When a record cleaning arm is parked, its beam lies across a rubber-covered peg. This part sits under the beam at that place and keeps the beam from sliding off sideways when somebody brushes past.

The beam is a flat strip, 12 mm wide; the part is stuck to its underside, centred 50 mm in front of the pivot. From above it should not be seen. The peg is 4 mm across and 10 mm long, with its axis level and 10.5° off square to the beam. The owner lowers the beam by eye, and it should find its place with a little play.

The beam presses down with only 7 g, so locating must not need force. Keep the part below 0.3 g, because its weight also reaches the brush. 10,000 a year, indoors.

With 7 g of pressure a clip would never snap shut, so the part only has to drop over the peg. A shallow channel does that: a flat web under the beam, and a lip down each side that catches the peg's ends.

It is 12 mm wide outside, flush with the beam, and bent from 0.3 mm aluminium strip, which leaves 11.4 mm inside. The peg lies askew and takes up 10 × cos 10.5° + 4 × sin 10.5° = 10.6 mm, so there is 0.4 mm of play on each side. The lips reach 0.8 mm below the web: deep enough to catch the ends, shallow enough to lift off without a tug.

Along the beam it is 10 mm long. The askew peg takes up 4 × cos 10.5° + 10 × sin 10.5° = 5.8 mm of that, which leaves 2.1 mm at each end for errors in where the peg and the part sit. Parking by eye gains nothing from this length, since the beam swings about its pivot and always meets the peg at the same distance. The eye has only the 0.4 mm to each side; if a lip lands on top of the peg, a nudge sideways lets the beam drop into place. The part weighs about 0.1 g. Stamping and two bends make it. The inside radius equals the thickness, which 5052 takes without cracking.

CAD program (FreeCAD, mm):

```python
"""Rest pad. The origin is on the beam's underside, 50 mm in front of the pivot; Y runs along the beam, Z up."""

import FreeCAD as App
import Part
from FreeCAD import Vector

BEAM_W = 12
PAD_L = 10
PAD_LIP = 0.8
PAD_T = PAD_R = 0.3  # a shallow channel of thin strip


def rounded_block(width, height, radius):
    """Block standing on the lips' lower edge, with its two long top edges rounded."""
    bottom = -PAD_T - PAD_LIP
    block = Part.makeBox(width, PAD_L, height, Vector(-width / 2, -PAD_L / 2, bottom))
    edges = [
        e
        for e in block.Edges
        if abs(e.CenterOfMass.z - (bottom + height)) < 1e-6 and abs(e.CenterOfMass.y) < 1e-6
    ]
    return block.makeFillet(radius, edges)


channel = rounded_block(BEAM_W - 2 * PAD_T, PAD_LIP, PAD_R)

pad = rounded_block(BEAM_W, PAD_T + PAD_LIP, PAD_R + PAD_T).cut(channel)

result = pad
Part.show(result)
```
